Standing on the rotary table of a gear hobbing machine, this part holds the blank with its lower face 600 mm above the table, so that the hob can run out below it. The table offers eight evenly spaced radial T-slots for M24 screws, from 150 mm radius out to its edge, and has a cap in its middle, 138 mm across and 8 mm high; on top, an arbor with a 90 mm pilot 20 mm long and an M80 x 4 thread from 30 to 85 mm below the face is screwed in, and the first gear to be cut, with a root diameter of 775 mm, rests on its hub, up to 240 mm across, and on its rim, from 600 mm outward. Fixture and blank together weigh up to 8 t, the hob can push up or down with 17 kN at 900 mm radius, everything is set in by crane, and 12 are built a year.

A solid block of this height would eat into the 8 t, so the fixture is a hollow drum, about 330 kg. GJL-300 suits it for damping, and it is cast from a foam pattern because a dozen a year don't pay for a permanent one.

The top face is 640 mm across. That puts a 20 mm ring under the gear's rim and stays 67 mm inside its root circle, where the hob runs out. Below the face the drum narrows to 560 mm. The wall is 25 to 31 mm thick for stiffness: 17 kN x 0.9 m = 15 kN m bends it with only about 3 N/mm².

A boss under the 30 mm roof gives the arbor's thread its length. The foot is 780 mm across and takes four M24 screws at 350 mm radius, clear of the drum. It is open in the middle and so clears the table's cap. Foot, face, pilot and thread are turned. Two M20 threads through the 30 mm roof take eye bolts, which come out before the gear is set on. At 200 mm radius they lie between the gear's hub and rim. The fixture's centre of gravity lies 300 mm up, so it hangs well below these eyes; with eyes in the foot it would lie about 200 mm above them, and the fixture could tip over on the crane.

The part in OpenSCAD (millimetres):

```openscad
// Fixture.

$fn = 360;

eps = 0.1;

EYE_D = 20;
FIXTURE_HEIGHT = 600;
ROOF = 30;
ARBOR_THREAD = 80;
ARBOR_PILOT = [90, 20];  // diameter, depth

SCREW_CLEARANCE = 26;  // M24
SCREW_GRIP = 40;
SCREW_CIRCLE = 700;
EYE_CIRCLE = 400;  // between the gear's hub and rim

// Corners are [radius, z] or [radius, z, corner radius].
FIXTURE_THREAD = [FIXTURE_HEIGHT - 90, FIXTURE_HEIGHT - ARBOR_PILOT[1] - 2];
FIXTURE_OUTSIDE = [
    [390, 0], [390, SCREW_GRIP], [300, SCREW_GRIP, 15],
    [280, FIXTURE_HEIGHT - 40, 15],
    [320, FIXTURE_HEIGHT - 25], [320, FIXTURE_HEIGHT]
];
FIXTURE_BORE = [
    [ARBOR_PILOT[0] / 2, FIXTURE_HEIGHT],
    [ARBOR_PILOT[0] / 2, FIXTURE_THREAD[1]],
    [ARBOR_THREAD / 2, FIXTURE_THREAD[1]],
    [ARBOR_THREAD / 2, FIXTURE_THREAD[0]]
];
FIXTURE_ROOM = [
    [80, FIXTURE_THREAD[0]],
    [95, FIXTURE_HEIGHT - ROOF, 15],
    [255, FIXTURE_HEIGHT - ROOF, 15],
    [270, 0]
];

function xy(p) = [p[0], p[1]];
function unit(v) = v / norm(v);

// The arc of radius r at corner p, between the directions a and b of its sides.
function corner(p, a, b, r, steps = 16) =
    let (
        half = acos(a * b) / 2,
        centre = p + unit(a + b) * r / sin(half),
        from = p + a * r / tan(half) - centre,
        to = p + b * r / tan(half) - centre,
        start = atan2(from[1], from[0]),
        sweep = (atan2(to[1], to[0]) - start + 540) % 360 - 180
    )
    [for (i = [0 : steps])
        let (t = start + sweep * i / steps)
        centre + r * [cos(t), sin(t)]];

// Straight lines through the points, with an arc at each corner that has a radius.
function path(points) =
    let (n = len(points))
    [for (k = [0 : n - 1])
        let (p = xy(points[k]))
        each len(points[k]) > 2
            ? corner(p,
                     unit(xy(points[(k + n - 1) % n]) - p),
                     unit(xy(points[(k + 1) % n]) - p),
                     points[k][2])
            : [p]];

// Holes through a wall that stands on z = 0, evenly spaced on a circle.
module holes(d, circle_d, count, wall) {
    for (k = [0 : count - 1])
        rotate([0, 0, k * 360 / count])
            translate([circle_d / 2, 0, -eps])
                cylinder(d = d, h = wall + 2 * eps);
}

difference() {
    rotate_extrude()
        polygon(path(concat(FIXTURE_OUTSIDE, FIXTURE_BORE, FIXTURE_ROOM)));

    holes(SCREW_CLEARANCE, SCREW_CIRCLE, 4, SCREW_GRIP);

    // Threads for eye bolts, in the roof, so that the fixture hangs below them.
    translate([0, 0, FIXTURE_HEIGHT - ROOF])
        holes(EYE_D, EYE_CIRCLE, 2, ROOF);
}
```
